Design the fork that holds a drone's ball-shaped camera and rolls with it. Datum: the ball's centre, x along the line of sight, y to the left, z up.

- Behind, the roll motor's turning face is at x = -52. To the right, the pitch motor's fixed face is at y = -36. Both motors are 30 mm across, with a 6 mm hollow shaft and two M2.5 threads 20 mm apart.
- The ball is 68 mm in diameter and cut flat at y = ±25. On the left it turns on a 4 mm pin.
- Roll is ±30 degrees, stopped at 35 by a fixed finger over the motor: 30 degrees wide, 16 to 20 mm from the axis, ending at x = -48.
- Pitch is 10 degrees up and 90 down, stopped 5 degrees later. The ball has two ears, 20 degrees wide, 16 to 20 mm from the pitch axis, out to y = -29. With the camera level they are centred 40 degrees above and 120 degrees below straight back.
- The head weighs 0.1 kg. 150 a year.

The fork needs three round seats, two arms and stops on two axes, all small and lightly loaded. Sintered PA12 gives that in one piece without tooling.

A band 4 mm thick and 14 mm high runs round the back of the ball, with 13 mm bends at the corners. It widens to 30 mm discs at the motors and at the pin. The right arm stands further out than the left, because the pitch motor sits between it and the ball; the left clears the ball's flat by 1 mm. Both motor seats are pierced by 6 mm for the leads.

For roll, two ears 20 degrees wide stand out from the rear disc's rim, 60 degrees either side of the top. Less half of the finger and half of an ear, that leaves 35 degrees. For pitch, a finger 30 degrees wide points inward from the right arm, straight behind the axis, to 1 mm from the ball. It meets the ball's ears after 15 degrees up and 95 down.

CAD program (CadQuery, mm):

```python
"""Roll yoke. The origin lies on the roll axis, 18 mm behind the ball's centre."""

import math

import cadquery as cq

CLEAR = {2.5: 2.9, 3: 3.4, 4: 4.5, 5: 5.5, 6: 6.6, 8: 8.2}


def both(v):
    return (-v, v)


FLANGE_T = 4
SERVO_D = 30
SERVO_L = 16
SERVO_WAY = 6
SERVO_SCREW = 10
ROLL_X = -34
CAMERA_X = 18
BALL_W = 50
YOKE_H = 14
ROLL_RANGE = [-30, 30]
STOP_R = (16, 20)  # in roll and pitch a finger along the motor meets two ears on the next link
STOP_FINGER, STOP_EAR, STOP_OVERRUN = 30, 20, 5  # degrees: their widths, and the free way past each end of a range
ROLL_FINGER, PITCH_FINGER = 90, 180  # degrees round each motor, clear of its leads
PIVOT_D = 4

PITCH_FACE = -BALL_W / 2 + 5  # the pitch motor sits a little inside the ball


def servo_holes(plane, screws, depth):
    way = plane.circle(SERVO_WAY / 2).extrude(depth)
    return way.union(plane.pushPoints(screws).circle(CLEAR[2.5] / 2).extrude(depth))


def sector(plane, middle, angle, depth, inner=STOP_R[0]):
    """A stop's finger or ear, on a plane across its motor."""

    def polar(radius, degrees):
        a = math.radians(degrees)
        return (radius * math.cos(a), radius * math.sin(a))

    start, end = middle - angle / 2, middle + angle / 2
    outer = STOP_R[1]
    return (
        plane.moveTo(*polar(inner, start))
        .lineTo(*polar(outer, start))
        .threePointArc(polar(outer, middle), polar(outer, end))
        .lineTo(*polar(inner, end))
        .threePointArc(polar(inner, middle), polar(inner, start))
        .close()
        .extrude(depth)
    )


def stop_ears(plane, finger, travel, inner=STOP_R[0]):
    apart = STOP_FINGER / 2 + STOP_OVERRUN + STOP_EAR / 2
    low, high = finger - max(travel) - apart, finger - min(travel) + apart
    return sector(plane, low, STOP_EAR, FLANGE_T, inner).union(sector(plane, high, STOP_EAR, FLANGE_T, inner))


YOKE_Y = (PITCH_FACE - SERVO_L, BALL_W / 2 + 1)  # inner faces of its two arms

r = SERVO_D / 2
right, left = YOKE_Y[0] - FLANGE_T / 2, YOKE_Y[1] + FLANGE_T / 2
back = ROLL_X + FLANGE_T / 2


def bend(offset):
    """Block bounded by the yoke's middle line, moved outward by offset."""
    return (
        cq.Workplane("XY", origin=(back - offset, right - offset, 0))
        .box(CAMERA_X - back + offset, left - right + 2 * offset, YOKE_H, centered=(False, False, True))
        .edges("|Z and <X")
        .fillet(13 + offset)
    )


roll = cq.Workplane("YZ", origin=(ROLL_X, 0, 0))
pitch = cq.Workplane("XZ", origin=(CAMERA_X, YOKE_Y[0], 0))
pivot = cq.Workplane("XZ", origin=(CAMERA_X, YOKE_Y[1] + FLANGE_T, 0))
tip = cq.Workplane("XZ", origin=(CAMERA_X, -YOKE_Y[1], 0))  # as near to the ball as the left arm

yoke = bend(FLANGE_T / 2).cut(bend(-FLANGE_T / 2))
for plane in (roll, pitch, pivot):
    yoke = yoke.union(plane.circle(r).extrude(FLANGE_T))
yoke = (
    yoke.union(stop_ears(roll, ROLL_FINGER, ROLL_RANGE, r - 1))
    .union(sector(tip, PITCH_FINGER, STOP_FINGER, -YOKE_Y[1] - right))
    .cut(servo_holes(roll, [(y, 0) for y in both(SERVO_SCREW)], FLANGE_T))
    .cut(servo_holes(pitch, [(0, z) for z in both(SERVO_SCREW)], FLANGE_T))
    .cut(pivot.circle((PIVOT_D + 0.2) / 2).extrude(FLANGE_T))
)

result = yoke
```
